At the wrist of a robot arm, this gear tilts the hand by 115° each way and is also one of the hand's two pivots. Datum: the tilt axis, with z measured outward from the wrist's centre.

The hand is an aluminium casting. Its side face lies at z = 26 and has a recess 40 mm across and 2 mm deep; it can be tapped M5. A ball bearing in the wrist's cheek, 40 x 52 x 7, sits from z = 28 to 35. The mating gear has module 1, 52 teeth and a shift of -0.3. It stands 64 mm away, with its teeth from z = 36.5 to 44.5. Your gear needs 76 teeth with a shift of +0.3. It turns in a pocket of 81 mm diameter, in grease.

Peak torque is 25 N m in normal work. The motor's brake can put up to 61 N m on the gear. Play in the mesh is set to 0.02 mm by choosing the mating gear. 1,000 a year.

Gear and pivot share one axis, so they are one piece. A separate hub would add a joint, and with it run-out, just where play is to be 0.02 mm.

25 N m on a 38 mm radius is 660 N at the teeth, on a face only 8 mm wide. The brake's 61 N m makes it 1,600 N. Case-hardened 16MnCr5 gives them a hard flank over a tough core. With a factor of 4 for the tooth's shape and notch, the brake's load stresses the root to 1,600 / (8 x 1) x 4 = 800 N/mm², and such teeth bear about 860 for life. The blank is turned and drilled, then hobbed and hardened. Hardening can move the teeth by a few hundredths of a millimetre, too much for a play of 0.02 mm, so teeth and journal are both ground last.

The 40 mm journal starts at z = 24, so its end centres itself in the hand's recess. It runs on through the bearing to a 44 mm shoulder. The teeth reach 78.6 mm across and clear the pocket by 1.2 mm.

Four M5 screws on a 26 mm circle go through the journal into the hand, with their heads sunk below the gear's face. At 6 kN each, friction holds 4 x 6,000 x 0.12 x 0.013 = 37 N m. A jam or a brake stop can exceed this and would shift a joint with screws alone: the brake's 61 N m is 24 more than they hold. So two heavy-duty slotted spring pins 5 x 20 lock it. Their 5 mm holes go right through the wheel, on the screws' circle at 90° and 270°. The hand's designer is asked for the same two in the floor of the recess, 10 mm deep, on a line square to the tool's axis. Driven to the bottom, each pin sits half in the hand and half in the wheel. Even without friction it carries 61 / (2 x 0.013) = 2,350 N, and it stands over 8 kN in shear. Ten holes in the web save about 60 g at the end of the arm.

The part in CadQuery (millimetres):

```python
"""Bend wheel."""

import math
import cadquery as cq

LEAD_IN = 0.5
PRESSURE_ANGLE = 20
MODULE, TEETH, SHIFT = 1, 76, 0.3
BACKLASH = 0.01  # off each finished tooth; a mesh has that of both its gears
GEAR_RADIUS = MODULE * TEETH / 2
GEAR_TIP = round(MODULE * (TEETH + 2 + 2 * SHIFT), 2)
BODY_HALF = 26
GEAR_FLOOR = 35
WRIST_TEETH = (36.5, 44.5)


def polar(radius, angle):
    return radius * math.cos(math.radians(angle)), radius * math.sin(math.radians(angle))


def gap_angle(radius):
    """Half the angle, in degrees, that a tooth gap spans at that radius."""
    pressure = math.radians(PRESSURE_ANGLE)
    roll = math.acos(min(GEAR_RADIUS * math.cos(pressure) / radius, 1))
    gap = MODULE * (math.pi / 2 - 2 * SHIFT * math.tan(pressure)) + BACKLASH
    return math.degrees(gap / (2 * GEAR_RADIUS) + math.tan(roll) - roll - math.tan(pressure) + pressure)


def toothed_disc(start, end):
    """Involute teeth, with a gap on +x."""
    root, tip = GEAR_TIP / 2 - 2.25 * MODULE, GEAR_TIP / 2 - 0.01
    foot = max(root + 0.3 * MODULE, GEAR_RADIUS * math.cos(math.radians(PRESSURE_ANGLE)))
    flank = [(r, gap_angle(r)) for r in (foot + share * (tip - foot) for share in (0, 0.45, 1))]  # one arc
    floor, step = flank[0][1] - math.degrees(0.15 * MODULE / root), 360 / TEETH
    outline = cq.Workplane("XY", origin=(0, 0, start)).moveTo(*polar(tip, -flank[-1][1]))
    for k in range(TEETH):
        falling, rising = ([polar(r, k * step + way * angle) for r, angle in flank] for way in (-1, 1))
        outline = (
            outline.threePointArc(falling[1], falling[0])
            .lineTo(*polar(root, k * step - floor))
            .lineTo(*polar(root, k * step + floor))
            .lineTo(*rising[0])
            .threePointArc(rising[1], rising[2])
            .lineTo(*polar(tip, (k + 1) * step - flank[-1][1]))
        )
    return outline.close().extrude(end - start)


hub = (
    cq.Workplane("XY", origin=(0, 0, BODY_HALF - 2))
    .circle(40 / 2)
    .extrude(GEAR_FLOOR - (BODY_HALF - 2))
    .faces("<Z")
    .edges()
    .chamfer(LEAD_IN)
)
collar = (
    cq.Workplane("XY", origin=(0, 0, GEAR_FLOOR))
    .circle(44 / 2)
    .extrude(WRIST_TEETH[0] - GEAR_FLOOR)
    .faces("<Z")
    .edges()
    .chamfer(LEAD_IN)
)
wheel = toothed_disc(*WRIST_TEETH).union(collar).union(hub)

# slotted spring pins 5 x 20 hold the brake's torque, which the screws' friction can't
wheel = (
    wheel.faces(">Z")
    .workplane()
    .polarArray(26 / 2, 45, 360, 4)  # screws
    .cboreHole(5.5, 10, 8.5)
    .polarArray(26 / 2, 90, 360, 2)  # pins
    .hole(5)
    .polarArray(57 / 2, 0, 360, 10)  # windows
    .hole(11)
)

result = wheel
```
